A robot's suspension rocker turns on a steel pin, and this piece holds the pin's inner end: a 25 mm seat, 100 mm behind the drive axle and 85 mm above the floor, with M5 screws 19 mm before and behind it that keep the pin from turning. It stands on an aluminium base plate (6 mm thick, top at 51 mm, with a slot of 40.2 x 8.2 mm centred 160 mm behind the axle) and against an aluminium bulkhead 220 mm behind the axle, which has an opening from 113 mm upward; a reducer flange reaches 60 mm behind the axle beside it. The pin brings up to 1 kN across its axis and must line up with a second bore in a plate 90 mm further out. We need 120 a year.

Alignment matters more than strength here: 1 kN on a seat 25 mm wide and 8 mm long is 5 MPa. So the cheek is a simple 8 mm plate in 5052-H32, laser-cut and welded to base and bulkhead. The program draws the pin's bore at its finished 25 mm, but the laser must cut it to 22 mm only, and likewise the bore in the outer plate. After welding, both are core-drilled in line to 24.7 mm, which takes out the weld's distortion, and then reamed in one pass.

A tab 40 mm wide locates the cheek in the base plate. Its front edge lies 68 mm behind the axle, 8 mm clear of the reducer's flange, and still leaves 19.5 mm ahead of the bore, enough for the front M5 thread. The top ends at 113 mm, level with the lower edge of the bulkhead's opening, so the whole rear edge can be welded. The free upper corner is rounded by 20 mm.

CAD program (OpenSCAD, mm):

```openscad
// Pivot cheek. Bears the inner end of the rocker's pin; its hole is reamed in line with the outer plate's after welding.
// Drawn lying flat: x is the distance behind the drive axle, y the height above the floor.

$fn = 96;

PLATE = 6;
HEAVY = 8;
SKIRT_Z = 45;
BASE_TOP = SKIRT_Z + PLATE;
CROSS_Y = 220;
WELL_TAB_Y = 160;
WELL_TAB_W = 40;
PIVOT_Y = 100; // the pin's axis: behind the drive axle, above the floor
PIVOT_Z = 85;
PIN_SEAT = 25;
PIN_SCREWS = [[-19, 0], [19, 0]];
CHEEK_Y = 68;
CHEEK_TOP = 113;
CORNER_R = 20;

module outline() {
    hull() {
        translate([CHEEK_Y, BASE_TOP])
            square([CROSS_Y - CHEEK_Y, CHEEK_TOP - BASE_TOP - CORNER_R]);
        translate([CHEEK_Y + CORNER_R, BASE_TOP])
            square([CROSS_Y - CHEEK_Y - CORNER_R, CHEEK_TOP - BASE_TOP]);
        translate([CHEEK_Y + CORNER_R, CHEEK_TOP - CORNER_R])
            circle(r = CORNER_R);
    }
    translate([WELL_TAB_Y, BASE_TOP])
        square([WELL_TAB_W, 2 * PLATE], center = true);
}

module cheek() {
    linear_extrude(HEAVY)
        difference() {
            outline();
            translate([PIVOT_Y, PIVOT_Z]) {
                circle(d = PIN_SEAT);
                for (spot = PIN_SCREWS)
                    translate(spot) circle(d = 5);
            }
        }
}

cheek();
```
